At the back of a pot-carrying nursery robot hangs a roller that touches the ground only when the robot rocks backward. Please design that roller.

It turns on a fixed stainless axle, 12 mm in diameter, with its centre 47 mm above the ground. Users can move the axle 20 mm higher for rough ground. In the low position I want 10 to 20 mm of air under the roller. The legs that hold the axle have inner faces 270 mm apart; plain spacers will fill whatever length you leave. The legs end 12 mm below the centre of the axle in its low position, 35 mm above the ground. A flat panel stands 38 mm ahead of the axle's centre.

On contact it may carry half the loaded robot's weight, about 290 N, at up to 2 m/s, while a turn drags it sideways over ground cloth. Expect mud, rain and 0 to 43 °C, and no greasing. We need 60 a year.

The roller must run wet and ungreased on a plain axle and must not cut the cloth. Acetal slides well on stainless steel and takes up little water, so it needs no separate bearing. At 60 a year it is turned from rod.

A diameter of 68 mm leaves 47 − 34 = 13 mm to the ground and 4 mm to the panel. A length of 130 mm spreads the load: in the bore, 290 / (12 × 130) = 0.19 N/mm², which is very little for acetal. The bore is 12.3 mm, so dirt and heat don't seize it, and it is drilled from both ends because it is long.

Over the last 28 mm each end tapers to 34 mm, and a 30 mm radius blends the taper into the cylinder. When the robot turns, the cloth meets a slope instead of a sharp edge. The end faces stay flat, to run against the spacers.

The high position sets the diameter. The legs then end 12 + 20 = 32 mm below the axle's centre, level with a 64 mm roller, so their edges would land with it and drag over the cloth. At 68 mm the roller stands 34 − 32 = 2 mm below them, which is still too little on soft ground. The legs' designer is therefore asked to end them 8 mm below the low axle's centre instead of 12, so that the raised roller stands 34 − 28 = 6 mm below them.

CAD program (FreeCAD, mm):

```python
"""Stabiliser roller."""

import math
import FreeCAD as App
import Part
from FreeCAD import Vector

SKID_D = 68  # reaches below the legs when the axle is in its high position
SKID_L = 130
SKID_AXLE_D = 12

half, bore = SKID_L / 2, SKID_AXLE_D + 0.3
end_r, radius = 34 / 2, 30

# the rounding between the cylinder and the conical ends
turn = math.atan2(SKID_D / 2 - end_r, 28)
centre_x = SKID_D / 2 - radius
centre_z = half - 28 - radius * math.tan(turn / 2)


def on_arc(angle, side):
    """Point of the rounding at the top (side 1) or the bottom (side -1)."""
    return Vector(centre_x + radius * math.cos(angle), 0, side * (centre_z + radius * math.sin(angle)))


bottom_in, bottom_out = Vector(bore / 2, 0, -half), Vector(end_r, 0, -half)
top_out, top_in = Vector(end_r, 0, half), Vector(bore / 2, 0, half)

section = Part.Wire([
    Part.LineSegment(bottom_in, bottom_out).toShape(),
    Part.LineSegment(bottom_out, on_arc(turn, -1)).toShape(),
    Part.Arc(on_arc(turn, -1), on_arc(turn / 2, -1), on_arc(0, -1)).toShape(),
    Part.LineSegment(on_arc(0, -1), on_arc(0, 1)).toShape(),
    Part.Arc(on_arc(0, 1), on_arc(turn / 2, 1), on_arc(turn, 1)).toShape(),
    Part.LineSegment(on_arc(turn, 1), top_out).toShape(),
    Part.LineSegment(top_out, top_in).toShape(),
    Part.LineSegment(top_in, bottom_in).toShape(),
])

result = Part.Face(section).revolve(Vector(0, 0, 0), Vector(0, 0, 1), 360)
Part.show(result)
```
